- The face that customers' grippers bolt to, on a palletizing robot's wrist. 200 a year.
- Lower side: ISO 9409-1-100-6-M8, that is 125 mm across, a 63 mm recess, six M8 threads and an 8 mm pin hole on 100 mm.
- Upper side: a turning hub with a 54 mm face, a 20 mm centring bore 5 mm deep, eight M6 threads on 40 mm, and a 4 mm pin at radius 23 mm, midway between two threads, standing out 5 mm.
- A fixed housing surrounds the upper part: bore 128 mm, closed 16 mm above its lower rim. The hub's face lies inside it, 13 mm above the rim. The tool face should lie close under that rim.
- Load: 80 kg, its centre 300 mm below the face, pulling sideways with up to 760 N; wrist torque up to 225 N m.
- Grippers are changed often.

The standard fixes the lower side; my choices are the thickness and how the flange holds to the hub. It is a plain round part, turned on both sides from C45, which stands up to repeated gripper changes better than mild steel.

Its screws must be reached from the tool's side, so they go inside the 63 mm recess. I make that 6 mm deep and the flange 18 mm thick. The 12 mm floor sinks the M6 heads by 6.5 mm and leaves 5.5 mm under them. With 18 mm the flange fills 13 mm of the housing's mouth, 3 mm short of its end, and the tool face lies just 5 mm below the rim.

The load tips the joint with 760 × 0.318 = 240 N m, or 4 × 240 / (8 × 0.04) = 3 kN on the worst screw. At 14 kN of preload, friction holds 0.12 × 8 × 14,000 × 0.02 = 270 N m, above the wrist's peak. A 3 mm spigot centres the flange, and the pin only sets its angle.

The model, in build123d:

```python
"""Tool flange."""

import math
from build123d import *

CLEAR = {3: 3.4, 4: 4.5, 5: 5.5, 6: 6.6, 8: 9, 10: 11, 12: 13.5, 14: 15.5, 16: 17.5, 20: 22}
COUNTERBORE = {6: (11, 6.5), 8: (15, 9), 10: (18, 11)}
EDGE_BREAK = 0.5  # at 45 degrees, on the cut edges that a hand meets
DOWEL = 8
OUTPUT_BORE = 20
TOOL_D, TOOL_T, TOOL_PCD, TOOL_SCREWS, TOOL_RECESS = 125, 18, 100, 6, (63, 6)  # ISO 9409-1-100-6-M8
TOOL_FIX_PCD, TOOL_FIX_SCREWS, TOOL_SPIGOT = 40, 8, 3
TOOL_DOWEL_SLIP = 4.03
TOOL_DOWEL_R = 23
DOWN = (Align.CENTER, Align.CENTER, Align.MAX)
FLIP = Rot(180, 0, 0)  # z down


def polar(r, turn):
    return r * math.cos(math.radians(turn)), r * math.sin(math.radians(turn))


def bolt_circle(d, count, start=0.0):
    return [polar(d / 2, start + 360 * k / count) for k in range(count)]


def on(points, z=0.0, facing=Rot(0, 0, 0)):
    """Places at height z over points in the plane."""
    return [Pos(x, y, z) * facing for x, y in points]


def chamfered(points):
    """A corner (r, z, c) is broken by c."""
    out = []
    for before, p, after in zip(points[-1:] + points, points, points[1:] + points[:1]):
        if len(p) == 2:
            out.append(p)
        else:
            out += [tuple(p[i] + (q[i] - p[i]) * p[2] / math.dist(p[:2], q[:2]) for i in (0, 1)) for q in (before, after)]
    return out


def outline(points, plane=Plane.XY):
    with BuildSketch(plane) as sketch:
        with BuildLine():
            Polyline(*chamfered(list(points)), close=True)
        make_face()
    return sketch.sketch


def half_section(points):
    """The sketch of a round piece from its (r, z) corners."""
    return outline(points, Plane.XZ)


def drilled(d, depth):
    Cylinder(d / 2, depth, align=DOWN, mode=Mode.SUBTRACT)


def reamed(d, depth):
    """A blind reamed hole, with the drill's hole 2 deeper."""
    drilled(d, depth)
    drilled(round(d - 0.2, 1), depth + 2)


def broken_mouth(d):
    Cone(d / 2, d / 2 + EDGE_BREAK, EDGE_BREAK, align=DOWN, mode=Mode.SUBTRACT)


def counterbored(size, depth):
    drilled(CLEAR[size], depth)
    drilled(*COUNTERBORE[size])
    broken_mouth(COUNTERBORE[size][0])


TOOL_FIXING = bolt_circle(TOOL_FIX_PCD, TOOL_FIX_SCREWS)
TOOL_DOWEL_AT = polar(TOOL_DOWEL_R, 180 / TOOL_FIX_SCREWS)
TOOL_SECTION = [(0, TOOL_RECESS[1]), (TOOL_RECESS[0] / 2, TOOL_RECESS[1]), (TOOL_RECESS[0] / 2, 0, 0.5), (TOOL_D / 2, 0, 1), (TOOL_D / 2, TOOL_T, 0.5),
                ((OUTPUT_BORE - 0.02) / 2, TOOL_T), ((OUTPUT_BORE - 0.02) / 2, TOOL_T + TOOL_SPIGOT, 0.5), (0, TOOL_T + TOOL_SPIGOT)]
TOOL_HOLES = bolt_circle(TOOL_PCD, TOOL_SCREWS, 30)
TOOL_PIN = (TOOL_PCD / 2, 0)

with BuildPart() as flange:  # the face is ISO 9409-1-100-6-M8
    revolve(half_section(TOOL_SECTION), Axis.Z)
    with Locations(*on(TOOL_HOLES, 0, FLIP)):
        drilled(8, TOOL_T)  # M8
    with Locations(*on([TOOL_PIN], 0, FLIP)):
        reamed(DOWEL, 10)
    with Locations(*on(TOOL_FIXING, TOOL_RECESS[1], FLIP)):
        counterbored(6, TOOL_T - TOOL_RECESS[1])
    with Locations((*TOOL_DOWEL_AT, TOOL_T)):
        drilled(TOOL_DOWEL_SLIP, TOOL_T)

result = flange.part
```
